- The last part of a robot arm: tools bolt to its front, and its back sits on a force sensor.
- Front, the datum: ISO 9409-1-50-4-M6, with a 63 mm outside, a 31.5 mm recess, four M6 on a 50 mm circle and a 6 mm pin at 0°.
- Sensor: seats 17.5 mm behind the datum, with a face of 52 mm outside diameter. It has a 24.04 mm centring bore, 3 mm deep, and four M4 screws on a 42 mm circle, the first at 22.5° from the pin, anticlockwise as seen from the back.
- An M12 x 1 panel connector sits in the recess, its lead going back through the sensor. Its nose stands 4 mm out of the front, so each tool needs an opening there.
- A fixed ring with a 64 mm bore surrounds the flange from 6.5 mm behind the datum.
- Load: about 40 N m of bending from a long tray.
- Wet wiping; tools are changed now and then. 50 a year.

The standard settles the front; my work is to fit the back and the connector's tail into 17.5 mm. The part is turned from 6061-T6 in two chuckings, then drilled, tapped, reamed and anodised.

The recess is 6 mm deep. Behind it the M12 x 1 thread runs through to the back, where a 24 mm boss, 2 mm high, centres the sensor. That leaves 13.5 mm of thread, more than the connector's 10 mm.

Front and back holes overlap in depth: the M6 threads are 10 mm deep and the M4 threads 7 mm, each with drill run-out. They clear each other because the sensor's 22.5° keeps every M4 hole at least that angle from the front's holes, with more than 4.5 mm of metal left.

Under 40 N m the two upper M4 screws carry about 40 ÷ (2 × 0.040) = 500 N each, modest for M4.

The model, in build123d:

```python
"""Tool flange. Its front, the datum, lies at z = -56.6 and looks toward -z; the back looks toward +z."""

import math
from dataclasses import dataclass
from typing import NamedTuple
from build123d import *

WRIST_DROP = 119.9  # axis 4 to axis 6
FLANGE_REACH = 116.6  # axis 5 to the tool flange's face
EDGE = 0.4
PITCH = {2: 0.4, 3: 0.5, 4: 0.7, 5: 0.8, 6: 1, 8: 1.25, 10: 1.5}
LENGTHS = (6, 8, 10, 12, 16, 20, 25, 30, 35, 40, 45, 50, 55, 60)


def screw_length(m, grip):
    """The shortest stock screw that reaches 1.5 diameters into its thread."""
    return next(n for n in LENGTHS if n >= grip + 1.5 * m - 0.01)


SEAM = 1  # gap between a housing and the link that it turns
BAND_WALL = 1.5
BAND_PROUD = 0.3
FRONT_SETBACK = 3  # the front bearing, behind the gear's rigid ring
REAR_WALL = 7


@dataclass(frozen=True)
class Joint:
    """One joint size. Everything from the socket on is inside the housing."""
    name: str
    od: float
    branch_z: float  # output face to the branch's axis
    reach: float  # joint axis to the branch's face
    band: float
    rim_slope: float  # of the housing's cap end
    cap_top: float  # on the axis, beyond the branch's axis
    cap_round: float
    cap_circle: float
    cap_angles: tuple
    socket: float
    wall: float
    tube_wall: float  # round gear and motor
    rim_screws: tuple  # thread, length, count
    recess: float
    ring_screws: tuple  # thread, circle, count
    roller: tuple  # crossed roller bearing: bore, outside, width, rollers' circle, roller
    seal: tuple  # bore, outside, width
    web: float  # output flange's floor
    hub_shoulder: float
    flange_screws: tuple  # thread, circle, count
    gear: tuple  # rigid ring: outside, width; teeth's circle; cup's depth; the ring's pilots
    gear_screws: tuple
    boss: tuple  # the cup's: outside, bore, height; clamp ring's thickness
    cup_screws: tuple
    wall_plate: float
    stator: tuple  # outside, stack, over the windings, bore, bare rim, slots
    rotor: tuple  # bore, poles
    lead_hole: float
    spring: tuple  # the disc spring's thickness, free height and fitted force, which set the brake's slip torque
    wire: float  # motor leads
    rated: float
    peak: float
    speed: float

    r = property(lambda j: j.od / 2)
    sleeve = property(lambda j: j.od + 2 * (BAND_PROUD - BAND_WALL))  # the branch, under its band
    ring_z = property(lambda j: 0.5 + j.ring_screws[0])  # the bearing ring's screw heads seat here
    roller_z = property(lambda j: j.ring_z + j.ring_screws[0] - 0.5 * (j.ring_screws[0] > 3))
    roller_top = property(lambda j: j.roller_z + j.roller[2])
    case_z = property(lambda j: j.roller_top + j.ring_screws[0] - 0.5)  # the gear case's flange seats here
    hub_z = property(lambda j: j.roller_z + 2.2)
    cup_z = property(lambda j: j.roller_top + j.hub_shoulder)
    gear_z = property(lambda j: j.cup_z + j.gear[3])
    gear_top = property(lambda j: j.gear_z + j.gear[1])
    wall_top = property(lambda j: j.gear_top + j.wall_plate)
    front_z = property(lambda j: j.gear_top + FRONT_SETBACK)  # front bearing
    coil_z = property(lambda j: j.wall_top + j.gear_screws[0] + 1)
    stack_z = property(lambda j: j.coil_z + (j.stator[2] - j.stator[1]) / 2)
    stack_top = property(lambda j: j.stack_z + j.stator[1])
    chamber_top = property(lambda j: j.coil_z + j.stator[2] + 1)
    floor = property(lambda j: j.chamber_top + REAR_WALL)  # the rear wall's outer face
    trough_z = property(lambda j: j.case_z + 4 * j.ring_screws[0] + 2)
    rim_z = property(lambda j: j.branch_z + j.r + 3 - j.r * math.tan(math.radians(j.rim_slope)))  # on the axis
    ring_screw = property(lambda j: screw_length(j.ring_screws[0], j.case_z - j.ring_z))
    gear_screw = property(lambda j: screw_length(j.gear_screws[0], j.wall_top - j.gear_z))
    cup_screw = property(lambda j: screw_length(j.cup_screws[0], j.boss[2] + j.boss[3]))
    flange_screw = property(lambda j: screw_length(j.flange_screws[0], j.hub_z + j.web))


SMALL = Joint("Small", od=90, branch_z=59, reach=WRIST_DROP - 59 - SEAM, band=11, rim_slope=21, cap_top=56, cap_round=8, cap_circle=72.6, cap_angles=(60, 180, 300),
              socket=79, wall=4.5, tube_wall=6.5, rim_screws=(4, 12, 8), recess=84, ring_screws=(3, 77, 8), roller=(40, 65, 10, 52, 3.8), seal=(46, 58, 4), web=4, hub_shoulder=2.5,
              flange_screws=(4, 32, 8), gear=(70, 7.5, 50.8, 21.3, 54), gear_screws=(3, 62, 12), boss=(33, 16, 3.5, 2.5), cup_screws=(5, 24, 8), wall_plate=4,
              stator=(70, 10, 20, 51, 2, 18), rotor=(40, 20), lead_hole=8, spring=(0.5, 1.2, 70), wire=1.4, rated=52, peak=56, speed=180)
TOOL_LENGTH = FLANGE_REACH - SMALL.branch_z - SEAM
FLANGE_OD, FLANGE_PROUD, FLANGE_CIRCLE, FLANGE_RECESS, FLANGE_PIN = 63, 6.5, 50, (31.5, 6), 6  # ISO 9409-1-50-4-M6
TOOL_FLOOR = 11
SENSOR_INNER = (4, 42, 4)
FLANGE_SOCKET = 12


class Holes(NamedTuple):
    """A pattern of like holes. kind: "plain", "tap" or "ream"; depth is the thread's or the full diameter's."""
    mouths: tuple  # (point, direction into the metal) of each
    d: float
    depth: float
    kind: str = "plain"
    through: bool = True
    sink: float = 0  # diameter of a 90 degree countersink
    pitch: float = 0  # if not coarse

    lead = property(lambda h: h.pitch or PITCH[h.d])
    core = property(lambda h: round((h.d - h.lead) * 10 + 0.01) / 10)  # the tap drill
    drilled = property(lambda h: h.depth + 3 * h.lead)  # under a blind thread


def polar(radius, angle):
    return radius * math.cos(math.radians(angle)), radius * math.sin(math.radians(angle))


def ring(circle, count, half_step=False):
    return [polar(circle / 2, (k + 0.5 * half_step) * 360 / count) for k in range(count)]


def axial(spots, z, way):
    return tuple(((x, y, z), (0, 0, way)) for x, y in spots)


def drill(*patterns):
    """Cuts hole patterns into the part that is being built."""
    for h in patterns:
        r = h.d / 2
        side = [(0, 0.5), (h.sink / 2, 0.5), (h.sink / 2, 0), (r, r - h.sink / 2)] if h.sink else [(0, 0.5), (r, 0.5)]
        side += [(r, -h.depth)]
        if h.kind == "tap" and not h.through:
            side += [(h.core / 2, -h.depth), (h.core / 2, -h.drilled)]
        side += [(0, side[-1][1] - (0 if h.through else 0.36 * side[-1][0]))]
        tool = Solid.revolve(Face(Wire.make_polygon([(x, 0, z) for x, z in side])), 360, Axis.Z)
        with Locations(*[Plane(at, z_dir=-Vector(way)) for at, way in h.mouths]):
            add(tool, mode=Mode.SUBTRACT)


def broken(points, size=EDGE):
    """A closed profile of (radius, z) with its square outside corners chamfered."""
    points = [p for p, q in zip(points, [*points[1:], points[0]]) if math.dist(p, q) > 1e-6]
    turn = sum(p[0] * q[1] - q[0] * p[1] for p, q in zip(points, [*points[1:], points[0]]))
    out = []
    for a, b, c in zip([points[-1], *points], points, [*points[1:], points[0]]):
        before, after = math.dist(a, b), math.dist(b, c)
        u, v = [(q - p) / before for p, q in zip(a, b)], [(q - p) / after for p, q in zip(b, c)]
        if b[0] > 0 and math.copysign(1, turn) * (u[0] * v[1] - u[1] * v[0]) > 0.9:
            cut = min(size, 0.3 * before, 0.3 * after)
            out += [(b[0] - cut * u[0], b[1] - cut * u[1]), (b[0] + cut * v[0], b[1] + cut * v[1])]
        else:
            out.append(b)
    return out


def spin(profile, mode=Mode.ADD):
    """Revolves a profile of (radius, z) about z, in the part that is being built."""
    revolve(Face(Wire.make_polygon([(r, 0, z) for r, z in profile])), axis=Axis.Z, mode=mode)


def turned(profile, *patterns):
    with BuildPart() as piece:
        spin(profile)
        drill(*patterns)
    return piece.part


SENSOR_Z = FLANGE_PROUD + TOOL_FLOOR - TOOL_LENGTH  # the force sensor seats here, 17.5 behind the front


def tool_flange_profile():
    face, (recess, deep) = -TOOL_LENGTH, FLANGE_RECESS
    return broken([(recess / 2, face), (FLANGE_OD / 2, face), (FLANGE_OD / 2, SENSOR_Z), (12, SENSOR_Z), (12, SENSOR_Z + 2), (FLANGE_SOCKET / 2 - 0.5, SENSOR_Z + 2), (FLANGE_SOCKET / 2 - 0.5, face + deep), (recess / 2, face + deep)])


def sensor_spots():
    return [polar(SENSOR_INNER[1] / 2, 22.5 + 90 * k) for k in range(SENSOR_INNER[2])]


def tool_flange_holes():
    return [Holes(axial(ring(FLANGE_CIRCLE, 4, True), -TOOL_LENGTH, 1), 6, 10, "tap", False), Holes(axial([(FLANGE_CIRCLE / 2, 0)], -TOOL_LENGTH, 1), FLANGE_PIN + 0.01, 7, "ream", False),
            Holes(axial(sensor_spots(), SENSOR_Z, -1), SENSOR_INNER[0], 7, "tap", False),
            Holes(axial([(0, 0)], FLANGE_RECESS[1] - TOOL_LENGTH, 1), FLANGE_SOCKET, FLANGE_PROUD + TOOL_FLOOR + 2 - FLANGE_RECESS[1], "tap", pitch=1)]


result = turned(tool_flange_profile(), *tool_flange_holes())
```
